A palletizing robot keeps its tool level with a linkage, and this link is the long side of the first parallelogram. Its length must equal the lower arm's: 630 mm between pivot axes, which must be parallel.

Each end holds a steel pin with a 16.03 mm ground seat, 17 mm long behind a 2 mm lead-in cone. The pins point to opposite sides. Each runs in a pair of bearings in a 47 mm boss, whose face lies 12 mm from the link's mid-plane. The middle of the bearings is 26.5 mm from that plane, so the force is offset, one way at one end and the other way at the other.

Worst load is 650 N, push or pull, in an emergency stop. It moves with the arm, so keep it light. 400 a year.

The force is small but off-centre. If the bearings took none of the tilt, each end would see 650 x 26.5 = 17 N m across the link's thin direction. A bar 25 mm deep and 16 thick, with 4 mm rounded edges, has about 970 mm³ there, so the stress is 18 MPa. Aged A356 yields at about 165.

Aluminium keeps the moving mass down. A sand pattern is cheap enough for 400 a year and forms bar and eyes in one piece. The parting runs through the mid-plane, with 1.5 degrees of draft both ways.

The eyes are 35 mm across, which leaves 9.5 mm round each bore. They are faced to 20 mm thick, so 2 mm stays free to each boss. Both bores are reamed to 16 mm for a 0.03 mm press fit. Their distance sets the tool's level, so it comes from machining, not from the casting. Every bore mouth has a 0.5 mm chamfer, since the pins enter from opposite sides.

The part in CadQuery (millimetres):

```python
"""Rear rod."""

import cadquery as cq

DRAFT = 1.5
SMALL_BLEND = 3
LEAD = 0.5  # lead-in chamfer of seats, bores and shaft ends
LOWER_ARM = 630
PIN_BORE = 16
PIN_GRIP = 20
EYE_D = 35
ROD_DEPTH = 25
ROD_WIDTH = 16


def drafted(sketch, high, edge):
    """A cast body along z that narrows both ways from its parting, with rounded edges."""
    return (
        cq.Workplane("XY")
        .placeSketch(sketch)
        .extrude(high, taper=DRAFT)
        .mirror("XY", union=True)
        .faces("<Z or >Z")
        .edges()
        .fillet(edge)
    )


def rod_casting(length):
    oblong = cq.Sketch().rect(length, ROD_DEPTH).vertices().fillet(6)
    rod = drafted(oblong, ROD_WIDTH / 2, 4).translate((length / 2, 0, 0))
    eye = drafted(cq.Sketch().circle(EYE_D / 2), PIN_GRIP / 2 + 2, 3)
    link = rod.union(eye).union(eye.translate((length, 0, 0)))

    # the inside corners where the rod runs into its eyes
    y, z = ROD_DEPTH / 2 + 1, ROD_WIDTH / 2 + 0.2
    corners = cq.selectors.BoxSelector(
        (10, -y, -z), (20, y, z), boundingbox=True
    ) + cq.selectors.BoxSelector(
        (length - 20, -y, -z), (length - 10, y, z), boundingbox=True
    )
    return link.edges(corners).fillet(SMALL_BLEND)


length = LOWER_ARM
eyes = [(0, 0), (length, 0)]

link = rod_casting(length)

# machined faces of the eyes
for low in (PIN_GRIP / 2, -PIN_GRIP / 2 - 6):
    link = link.cut(
        cq.Workplane("XY")
        .workplane(offset=low)
        .pushPoints(eyes)
        .circle((EYE_D + 5) / 2)
        .extrude(6)
    )

# The reamed holes that the pins are pressed into
link = link.cut(
    cq.Workplane("XY")
    .workplane(offset=-PIN_GRIP / 2 - 1)
    .pushPoints(eyes)
    .circle(PIN_BORE / 2)
    .extrude(PIN_GRIP + 2)
)

# A rod's two pins enter from opposite sides, so both mouths of its bores have a lead-in.
link = (
    link.faces("<Z or >Z")
    .edges("%CIRCLE")
    .edges(cq.selectors.RadiusNthSelector(0))
    .chamfer(LEAD)
)

result = link
```
